Two levers in a gripper hang on one pin in the end of the piston rod, which keeps them in step. We need that pin, 500 a year.

- The rod's clevis is 12 mm wide outside, with a 6.2 mm gap in the middle and 5.0 mm holes through both cheeks.
- In the gap lie two hardened steel forks, each 2.9 mm thick, with slots 5.02 mm wide. At every stroke they tilt by 23° and slide nearly 1 mm along the pin's flank.
- The rod pulls with up to 603 N, shared by the forks. Across the slot, one fork presses with up to 317 N.
- The clevis moves inside a round bore of 17 mm, centred on it, and nothing may touch this bore.
- The pin must stay in place without a press fit, and come out again for service. Grease is present.

The forks touch the pin along a 2.9 mm line and slide there. With 317 N the contact pressure is 0.418 × √(317 × 206,000 / (2.9 × 2.49)) = 1,260 MPa, so the surface must be hard. I turn the pin from 100Cr6, harden it to 60 HRC, and grind it.

At 4.98 mm it has 0.02 mm of play in the clevis and 0.04 mm in the slots. Bending is mild, about 75 MPa between the cheeks.

A head 7 mm across and 1.2 mm high holds one side. An E-clip in a 3.2 mm groove holds the other, 12.1 mm from the head, so the clevis has 0.1 mm of play between them. With the clip prised off, the pin slides out. The shank is 13.9 mm long. Its far corner then lies 8.2 mm from the bore's centre and the head's corner 8.0 mm, inside the 8.5 mm radius.

The part in build123d (millimetres):

```python
"""Cross pin. The head bears at z = 0."""

from build123d import *

LEAD = 0.3
PIN_D, PIN_PLAY, PIN_HEAD_D, PIN_HEAD_H, PIN_GRIP, PIN_L = 5, 0.02, 7, 1.2, 12.1, 13.9
CLIP_GROOVE_D = 3.2
CLIP_GROOVE_W = 0.65
UP = (Align.CENTER, Align.CENTER, Align.MIN)
DOWN = (Align.CENTER, Align.CENTER, Align.MAX)

with BuildPart() as pin:
    Cylinder((PIN_D - PIN_PLAY) / 2, PIN_L, align=UP)
    chamfer(pin.edges().group_by(Axis.Z)[-1], LEAD)
    Cylinder(PIN_HEAD_D / 2, PIN_HEAD_H, align=DOWN)
    with BuildSketch(Plane.XZ):
        with Locations((CLIP_GROOVE_D / 2, PIN_GRIP)):
            Rectangle(PIN_D, CLIP_GROOVE_W, align=Align.MIN)
    revolve(axis=Axis.Z, mode=Mode.SUBTRACT)

result = pin.part
```
